In our pool cleaner the filter bag hangs close under the sealed motor unit, and the pump sucks the cloth upward. Something must hold the cloth off, so that water can flow away over its whole area, and keep fingers out when the bag is removed.

Coordinates from the machine's centre, z above the floor. The motor unit's underside is at z = 80, 118 mm wide in y. Two bosses for 2.9 x 9.5 tapping screws hang from it at x = ±120, y = 0, ending at z = 74. The bag's roof lies at z = 67 between y = ±57. From there its cloth climbs at 55° on both sides, to z = 121 near y = ±95. The hull's walls stand at y = ±111 up to z = 105, then flare out to y = ±145 at z = 133. The part goes in from below through an opening of 311 x 213 mm; keep within x = ±155. The propeller, 57 mm in diameter, turns above the motor unit, from z = 225 up.

Flow is at least 250 L/min. With the machine upside down, about 1 kg of wet dirt rests on the part. Chlorinated water; 4,000 a year.

The cloth has a floor and two slopes, so the guard is a folded grid that follows it, 5 mm away at the floor and about 2.4 mm on the slopes. PP is light, tough and indifferent to chlorine.

The floor is 2 mm thick and lies at z = 72, flat against the bosses. Two wings rise at 55° to y = ±100, about 1.7 mm thick. They also act as deep flanges: a flat grid on two screws 240 mm apart would sag, the folded one hardly bends under 10 N.

Floor windows are 11 mm square on a 15 mm pitch, too small for a 12 mm test finger, but not for a child's. The wings' windows measure 11 x 6 mm seen from below, which is 11 x 10.5 mm along the slope. The floor's windows lead only into the 6 mm under the motor unit, whose lower edges the wings pass with little more than 1 mm to spare, so they hardly count. The wings' windows open about 17,500 mm²: even if no water went round the wings, 250 L/min would pass at about 0.24 m/s and still hardly press the cloth on.

The guard alone does not keep all fingers out: between each wing and the flaring hull about 25 mm stays open. A brim above the cloth's edge, out to the y = ±106 that the opening lets through, would still leave about 17 mm, and smaller windows gain nothing beside such a gap. The propeller is over 110 mm from the nearest window and about 130 mm from that gap, beyond the 80 mm of a finger, but a child's whole hand could get further. The propeller therefore needs a fence of its own, which is asked of the motor box's designer: 30 upright ribs on top of the box, round the propeller's inlet, from z = 198 to 226. They are 2 mm thick, reach from 33.5 to 41.5 mm from the propeller's axis and stand 11.25° apart; the two places where the box's locating pins stand are left out. Between the ribs 2π x 33.5 / 32 - 2 = 4.6 mm stays open, and above them 5 mm up to the shell, too little for a child's finger. The water passes them at about 1.1 m/s, slower than the 1.7 m/s through the propeller.

Fingers can then still get into the hull, but not to the propeller, the only thing that moves in there. Without these ribs the need isn't met. The base plate's designer is also asked for a moulded warning beside the latches, in raised letters 5 mm high: pull the plug before opening. The model below draws only the guard, whose shape depends on neither.

All windows are cut straight up, the slopes' too, so a plain two-part mould makes the part without slides.

CAD program (CadQuery, mm):

```python
"""Motor guard. The folded grid that keeps bag and fingers from the motor unit; z = 0 is its underside."""

import math
import cadquery as cq

SMALL_SCREW = (2.9, 9.5, 2.3, 3.3, 6.5)
GUARD_X = 150
GUARD_Y = 57
GUARD_T = 2
GUARD_WING = 43
GUARD_SLOPE = 55
GUARD_PITCH, GUARD_WINDOW, GUARD_SCREW_X = 15, 11, 120


def tan(degrees):
    return math.tan(math.radians(degrees))


def guard_line(up):
    """The guard's floor and wings in (y, z), from its underside (0) to its top (1)."""
    foot = [(GUARD_Y - 0.7 * up, GUARD_T * up), (GUARD_Y + GUARD_WING, GUARD_WING * tan(GUARD_SLOPE) + 3 * up)]
    return [*[(-y, z) for y, z in foot[::-1]], *foot]


columns = [k * GUARD_PITCH for k in range(-9, 10)]
guard = (
    cq.Workplane("YZ")
    .polyline([*guard_line(0), *guard_line(1)[::-1]])
    .close()
    .extrude(GUARD_X, both=True)
)
openings = (
    cq.Workplane("XY")
    .pushPoints([(x, k * GUARD_PITCH) for x in columns for k in range(-3, 4) if (abs(x), k) != (GUARD_SCREW_X, 0)])
    .rect(GUARD_WINDOW, GUARD_WINDOW)
    .pushPoints([(x, s * (GUARD_Y + 6.5 + k * 9.5)) for x in columns for k in range(4) for s in (-1, 1)])
    .rect(GUARD_WINDOW, 6)
    .pushPoints([(s * GUARD_SCREW_X, 0) for s in (-1, 1)])
    .circle(SMALL_SCREW[3] / 2)
    .extrude(80)
)

result = guard.cut(openings)
```
